Twenty of these a year form the shoulders of a tabletop robot, holding two arm servos and the head's horn, each able to stall at 1.08 N m. Measure from the point where the neck axis meets the top face, with x sideways, y to the rear and z down: the arm servos' axis runs sideways at y 0, z 19, with 12.8 mm bosses that pass out at x ±47.5, and their cradles end at y 33.5 in four M2 threads on a 14 mm circle about x ±28.5, z 19. The chest plate lies at y −25 with M3 screws at x ±35.5, z 7.5, the back plate is carried on M3 studs at x ±28.5, z 19 from a face at y 35.5, a switch body 8 mm wide and 13 mm high reaches forward to y 30.5 at x 0, z 19, and the neck's horn has four screws on a 14 mm circle and a 7.8 mm pilot; the head's lead passes down behind it.

The neighbours lie on five sides of a box, so I fold a tray from one 2 mm sheet of 5052: a base for the neck and four walls. The walls stop 5 mm short of the corners, which lets each be folded without meeting the next.

Side and rear walls are 30 mm deep, 11 mm past the servo axis, so all four cradle screws land in metal. The front wall needs only the chest screws' clinch nuts and stops at 14 mm. The nuts' 4.2 mm holes begin 1.4 mm from the end of the bend, where 2 mm sheet wants about 4 mm; cut in the flat blank, they would be pulled oval by the folding and the nuts could work loose. So I leave these two holes out of the blank and have them drilled to 4.2 mm after folding, forty a year, through a simple jig that keeps them in place. The bosses pass through 14 mm holes with 0.6 mm of play all round. The cradle holes are 2.6 mm for M2, so a servo can settle before it is tightened, while the neck's holes are a close 2.2 mm because they pass torque.

An 11 mm wide notch in the rear wall clears the switch by 1.5 mm each side. A 13 mm grommet hole and two tie slots guide and hold the head's lead.

CAD program (CadQuery, mm):

```python
"""Upper frame."""

import cadquery as cq

THICK = 2.0
CLINCH_HOLE = 4.2
M2_CLOSE, M2_LOOSE = 2.2, 2.6  # where a screw passes a horn's torque on, and where a part finds its place before it is tightened
SERVO_FAR = 30.5
HORN_FACE = 25
GEAR_TOP = 16.5
BOLT_R, CENTRE_HOLE = 7, 8  # the horn's four holes and pilot; the cradles' screws use the same four places
BOLTS = [(BOLT_R, 0), (0, BOLT_R), (-BOLT_R, 0), (0, -BOLT_R)]
CRADLE_END = SERVO_FAR + 1 + THICK
FRAME_HALF, BEND_PLAY = 47.5, 0.5
PITCH_X = FRAME_HALF - THICK - BEND_PLAY - GEAR_TOP
SHOULDER_Z = 68
FRAME_FRONT, FRAME_REAR = -HORN_FACE, CRADLE_END + THICK
UPPER_DEPTH = 19
WALL_PAST_AXIS = 11
BOSS_HOLE = 14
CHEST_SCREW_X = 35.5
CHEST_SCREW_HIGH = 79.5
NECK_TIE_X = 13
TIE_BRIDGE = 4
GROMMET_Y = 19
GROMMET_HOLE = 13
SWITCH_NOTCH = (11, 19.5)
TIE_SLOT = (4.2, 1.6)  # for a 2.5 mm cable tie


def bent_section(plane, t, start, end):
    """Section of bent sheet whose outer face runs anticlockwise from start, down to the base line and up to end."""
    (left, left_top), (right, right_top) = start, end
    return (
        plane.moveTo(left, left_top)
        .lineTo(left, 2 * t)
        .tangentArcPoint((2 * t, -2 * t))
        .lineTo(right - 2 * t, 0)
        .tangentArcPoint((2 * t, 2 * t))
        .lineTo(right, right_top)
        .lineTo(right - t, right_top)
        .lineTo(right - t, 2 * t)
        .tangentArcPoint((-t, -t))
        .lineTo(left + 2 * t, t)
        .tangentArcPoint((-t, t))
        .lineTo(left + t, left_top)
        .close()
    )


def holes(plane, d, depth, spots=((0, 0),)):
    return plane.pushPoints(spots).circle(d / 2).extrude(depth)


def frame(depth, nut_z):
    """Tray for two arm servos, drawn with z down as in the brief: their axis lies depth below the top face at z 0, and their bosses pass through the side walls."""
    wall, notch = depth + WALL_PAST_AXIS, 2.5 * THICK
    side_plane = cq.Workplane("XZ", origin=(0, FRAME_REAR - notch, 0))
    front_plane = cq.Workplane("XZ", origin=(0, FRAME_FRONT, 0))
    rear_plane = cq.Workplane("XZ", origin=(0, FRAME_REAR, 0))

    sides = bent_section(side_plane, THICK, (-FRAME_HALF, wall), (FRAME_HALF, wall)).extrude(
        FRAME_REAR - FRAME_FRONT - 2 * notch
    )
    ends = bent_section(
        cq.Workplane("YZ"), THICK, (FRAME_FRONT, nut_z + 6.5), (FRAME_REAR, wall)
    ).extrude(FRAME_HALF - notch, both=True)
    piece = (
        sides.union(ends)
        .edges()
        .filter(lambda e: abs(e.Length() - THICK) < 1e-6 and e.Center().z > nut_z)
        .fillet(2)
    )

    bosses = cq.Workplane("YZ").center(0, depth).circle(BOSS_HOLE / 2).extrude(FRAME_HALF, both=True)
    nuts = [(s * CHEST_SCREW_X, nut_z) for s in (-1, 1)]
    piece = piece.cut(bosses).cut(holes(front_plane, CLINCH_HOLE, -THICK, nuts))  # not in the flat blank: drilled after folding, as the bend is near
    for x in (-PITCH_X, PITCH_X):
        piece = piece.cut(holes(rear_plane, M2_LOOSE, THICK, [(x + u, depth + v) for u, v in BOLTS]))
        piece = piece.cut(holes(rear_plane, CLINCH_HOLE, THICK, [(x, depth)]))
    return piece.cut(holes(cq.Workplane("XY"), GROMMET_HOLE, THICK, [(0, GROMMET_Y)]))


tie_slots = (
    cq.Workplane("XY")
    .pushPoints([(-NECK_TIE_X, GROMMET_Y + s * TIE_BRIDGE / 2) for s in (-1, 1)])
    .slot2D(*TIE_SLOT)
    .extrude(THICK)
)
switch_notch = (
    cq.Workplane("XZ", origin=(0, FRAME_REAR, UPPER_DEPTH + WALL_PAST_AXIS))
    .rect(SWITCH_NOTCH[0], 2 * SWITCH_NOTCH[1])
    .extrude(THICK)
    .edges("|Y")
    .fillet(2)
)

result = (
    frame(UPPER_DEPTH, SHOULDER_Z + UPPER_DEPTH - CHEST_SCREW_HIGH)
    .cut(holes(cq.Workplane("XY"), M2_CLOSE, THICK, BOLTS))  # seat of the neck's horn
    .cut(holes(cq.Workplane("XY"), CENTRE_HOLE, THICK))
    .cut(tie_slots)
    .cut(switch_notch)
)
```
